- Joins an anticlockwise propeller to its shaft on a toy quadcopter. A mirrored version serves the clockwise rotors.
- A buyer changes propellers with a small screwdriver, and must see at once if one is of the wrong hand.
- Datum: this part's lower end, 0.2 mm above a fixed bush flange 3.6 mm across. That gap is the rotor's end play at this bush.
- Shaft: knurled tip of 1.4 mm, reaching 8.3 mm above the datum.
- Propeller hub: 5.3 mm outside, from 2.5 mm up, moulded to suit this part, with at least 0.8 mm of wall. Its 1 mm web rests at 14.0 mm; a thread-forming screw of 1.4 x 5 mm passes down through it.
- 4.2 mN m at 8,800 rpm; 10 N sideways in a crash.
- 400,000 a year.

A broken propeller should cost only the propeller, so this piece stays on the shaft for good. It is moulded in PA6, which takes a press fit and repeated screwing without cracking.

The bore is 1.37 mm and 8.3 mm deep. The shaft is pressed in to its floor, and that sets the 0.2 mm gap above the bush without a gauge. From the top a 1.05 mm pilot, 4.8 mm deep, takes 4 mm of thread and leaves a 0.9 mm floor between the two holes.

The outside tapers from 3.5 mm to 3.2 mm, which centres the hub and lets it come off easily.

Two flats, 1.2 mm from the axis and 120 degrees apart, drive the propeller. One is 2.5 mm long, the other 5.0 mm. On the mirrored version they stand the other way round, so a wrong propeller meets a short flat where it needs a long one. With 0.2 mm of clearance in the hub, it stands 2.3 mm high and the screw bites only 1.7 mm.

The part in build123d (millimetres):

```python
"""Propeller adapter CCW. Its lower end, the brief's datum, is at z = 29.0."""

import math
from functools import cache
from build123d import *

RIB_DRAFT = math.tan(math.radians(0.6))
PILOT_D = 1.05
PILOT_DEPTH = 4.8
TUBE_TOP = 28.3
BUSH_FLANGE = 0.5
ROTOR_PLAY = 0.2  # at each bush
SHAFT_TIP_D = 1.4
SHAFT_TOP = 37.3
ADAPTER_PRESS = 0.03
ADAPTER_D, ADAPTER_LOW, ADAPTER_TOP, ADAPTER_FLAT = 3.2, TUBE_TOP + BUSH_FLANGE + ROTOR_PLAY, 43.0, 1.2
ADAPTER_FLATS = [(0, 2.5), (120, 5.0)]  # heading and length; mirrored for the other hand, so that a propeller seats only on its own rotor


def slab(x0, x1, y0, y1, z0, z1):
    return Solid.make_box(x1 - x0, y1 - y0, z1 - z0, Plane((x0, y0, z0)))


def post(x, y, d, root, tip, draft=RIB_DRAFT):
    """A boss or cored hole that has its diameter at the tip and widens toward the root."""
    place, height = Plane((x, y, root), x_dir=(1, 0, 0), z_dir=(0, 0, tip - root)), abs(tip - root)
    return Solid.make_cone(d / 2 + height * draft, d / 2, height, place) if draft else Solid.make_cylinder(d / 2, height, place)


def pin(x, y, d, z0, z1):
    return post(x, y, d, z0, z1, 0)


def lead_in(x, y, d, mouth, depth):
    """A 45 degree chamfer at the mouth of a hole."""
    return post(x, y, d, mouth, mouth + depth, 1)


def pilot(x, y, mouth, way, depth=PILOT_DEPTH):
    return post(x, y, PILOT_D, mouth, mouth + way * depth)


def keyed(play, low):
    """The anticlockwise adapter's taper with its two driving flats, grown by play."""
    flats = [Rot(Z=heading) * slab(ADAPTER_FLAT + play, ADAPTER_D, -ADAPTER_D, ADAPTER_D, ADAPTER_TOP - length + 4 * play, ADAPTER_TOP + 1) for heading, length in ADAPTER_FLATS]
    return post(0, 0, ADAPTER_D + 2 * play, low, ADAPTER_TOP).cut(*flats)


@cache
def make_propeller_adapter_ccw():
    """The shaft is pressed in to the floor of its bore, which sets the rotor's end play."""
    bore = SHAFT_TIP_D - ADAPTER_PRESS
    with BuildPart() as adapter:
        add(keyed(0, ADAPTER_LOW))
        add([pin(0, 0, bore, ADAPTER_LOW, SHAFT_TOP), lead_in(0, 0, bore, ADAPTER_LOW, 0.3), pilot(0, 0, ADAPTER_TOP, -1)], mode=Mode.SUBTRACT)
    return adapter.part


result = make_propeller_adapter_ccw()
```
